In the gas-loaded oil cylinder that balances a robot's arm, this rod ties the piston to the eye on the arm, and only ever pulls: 39.3 kN at 250 bar. Taking the piston's face as 0, the eye's face stands at 334 mm; each has an M24 × 2 thread that takes 26 mm, and a 21 × 2.5 O-ring seals the piston's. The rod slides 180 mm through a 32 mm bush and an oil seal whose free lip measures 30.7 mm, a bellows is clamped on it up to 318 mm, it must be held while the eye is screwed on, and 600 are made a year.

It carries a varying pull and runs in a pressure seal, so I turn it from 42CrMo4, grind it and hard-chrome it. The weakest section is the 21 mm relief beside each thread: 39,300 N / 346 mm² = 113 MPa, comfortable for this steel. The relief at the piston's end also seats the O-ring.

The seal has to go on over the eye's end without being cut. There the rod drops to a 30 mm neck, thinner than the free lip, and a 20° ramp leads the lip up to full diameter. The ramp starts just past 318 mm, so the bellows' clamp still sits on the full round.

Two flats, 27 mm apart and 12 mm long, lie on the neck against the eye. A spanner reaches them outside the bellows and never touches the chromed running length.

The part in FreeCAD (millimetres):

```python
"""Balancer rod."""

import math
import FreeCAD as App
import Part
from FreeCAD import Vector

LEAD = 0.8  # lead-in chamfer
SEAL_RAMP_ANGLE = 20
ROD_D = 32
ROD_THREAD = 24
ROD_L = 334
ROD_END = 26

ROD_NECK, ROD_FLATS, ROD_FLATS_L = (30, ROD_L - 13), 27, 12  # the neck is thinner than the seal's lip, and its spanner flats lie outside the bellows
ROD_RELIEF_D, ROD_RELIEF_L = 21, 4

r = (ROD_D - 0.08) / 2
neck_r = ROD_NECK[0] / 2
thread_r = ROD_THREAD / 2
relief_r = ROD_RELIEF_D / 2
ramp_z = ROD_NECK[1] - (r - neck_r) / math.tan(math.radians(SEAL_RAMP_ANGLE))

# Half section (r, z), from the lower end up
profile = [
    (0, -ROD_END),
    (thread_r - LEAD, -ROD_END),
    (thread_r, -ROD_END + LEAD),
    (thread_r, -ROD_RELIEF_L),
    (relief_r, -ROD_RELIEF_L),
    (relief_r, 0),
    (r - LEAD, 0),
    (r, LEAD),
    (r, ramp_z),  # leads the seal on
    (neck_r, ROD_NECK[1]),
    (neck_r, ROD_L - LEAD),
    (neck_r - LEAD, ROD_L),
    (relief_r, ROD_L),
    (relief_r, ROD_L + ROD_RELIEF_L),
    (thread_r, ROD_L + ROD_RELIEF_L),
    (thread_r, ROD_L + ROD_END - LEAD),
    (thread_r - LEAD, ROD_L + ROD_END),
    (0, ROD_L + ROD_END),
]
points = [Vector(x, 0, z) for x, z in profile]
face = Part.Face(Part.makePolygon(points + points[:1]))
rod = face.revolve(Vector(0, 0, 0), Vector(0, 0, 1), 360)

# Spanner flats
flats = [
    Part.makeBox(ROD_D, 3, ROD_FLATS_L, Vector(-ROD_D / 2, y, ROD_L - ROD_FLATS_L))
    for y in (ROD_FLATS / 2, -ROD_FLATS / 2 - 3)
]

result = rod.cut(flats)
Part.show(result)
```
